Hot gas from each arc chute of a 415 V, 50 kA breaker leaves through a screen, which has to cool it and hold back molten droplets; with six chutes in a breaker, 600,000 are needed a year. The screen stands in a slot of the moulded pole casing, 17.2 mm wide, 19.5 mm high and 1.3 mm deep, and the chute's steel plates end 1 mm in front of it. Behind it the casing opens 14.8 mm wide, from 2.5 mm above the slot's bottom, and leads to an outlet port of 14.8 x 5 mm.

Steel plates at different voltages end only 1 mm away, so a metal screen could bridge them. Vulcanised fibre insulates, and its surface gives off vapour in the heat, which helps to cool the gas. At 1 mm thick it is simply punched from sheet.

The blank measures 16.8 x 19.2 mm and drops into the slot with about 0.2 mm to spare on each side. The opening behind is narrower, so the casing backs the screen by 1 mm along both sides and by more than 2 mm at the bottom when the gas pushes on it.

Four 3.5 mm holes give 4 x 9.6 = 38 mm², about half of the port's 14.8 x 5 = 74 mm², so the gas is throttled here and droplets meet mostly solid fibre. At least 3.2 mm of material remains round every hole, enough to punch cleanly. The holes are symmetrical both ways, so the screen cannot be fitted wrongly.

The model, in build123d:

```python
"""Vent screen. z = 0 lies 6.5 above the bottom of its slot."""

from build123d import *

V = Vector  # a point of the side view, (x, z)
PLAN, SIDE, END = Plane.XY, Plane.XZ, Plane.YZ
BOTH = (-1, 1)
DRAFT = 0.5
LENGTH = 140
CHAMBER_Y = 8.6
TIP_T = 1.5
ARM_Z = 5
STRAP_FACE = ARM_Z + TIP_T
CHUTE_TOP = 13
FIBRE = 1


def outline(*corners):
    """A face from corners: a point, (x, y), (x, y, radius) or (point, radius)."""
    corners = [(c.X, c.Y) if isinstance(c, V) else (c[0].X, c[0].Y, c[1]) if isinstance(c[0], V) else c for c in corners]
    with BuildSketch() as face:
        Polygon(*[c[:2] for c in corners], align=None)
        for x, y, radius in (c for c in corners if len(c) == 3 and c[2]):
            fillet(face.vertices().sort_by_distance((x, y, 0))[0], radius)
    return face.sketch


def rect(x0, x1, y0, y1, radius=0):
    return outline((x0, y0, radius), (x1, y0, radius), (x1, y1, radius), (x0, y1, radius))


def discs(d, *centres):
    with BuildSketch() as face:
        with Locations(*centres or [(0, 0)]):
            Circle(d / 2)
    return face.sketch


def prism(sketch, start, end, plane=PLAN, draft=DRAFT):
    """The sketch drawn out along the plane's normal; it narrows from start to end."""
    solids = [Solid.extrude(face, (0, 0, abs(end - start))) for face in sketch.faces()]
    if draft:
        solids = [s.draft(s.faces().sort_by(Axis.Z)[1:-1], PLAN, draft) for s in solids]
    return [plane.offset(start) * (s if end > start else s.mirror(PLAN)) for s in solids]


def pad(*sizes, mode=Mode.ADD, **options):
    add(prism(*sizes, **options), mode=mode)


def slab(sketch, thickness=2 * LENGTH, plane=SIDE, mode=Mode.ADD):
    pad(sketch, -thickness / 2, thickness / 2, plane, 0, mode=mode)


def pierce(sketch, plane=SIDE):
    slab(sketch, plane=plane, mode=Mode.SUBTRACT)


with BuildPart() as screen:
    slab(rect(0.2 - CHAMBER_Y, CHAMBER_Y - 0.2, 0.15 - STRAP_FACE, CHUTE_TOP - 0.15, 0.5), FIBRE, END)
    pierce(discs(3.5, *[(s * 3.4, z) for s in BOTH for z in (-0.5, 7)]), END)

result = screen.part
```
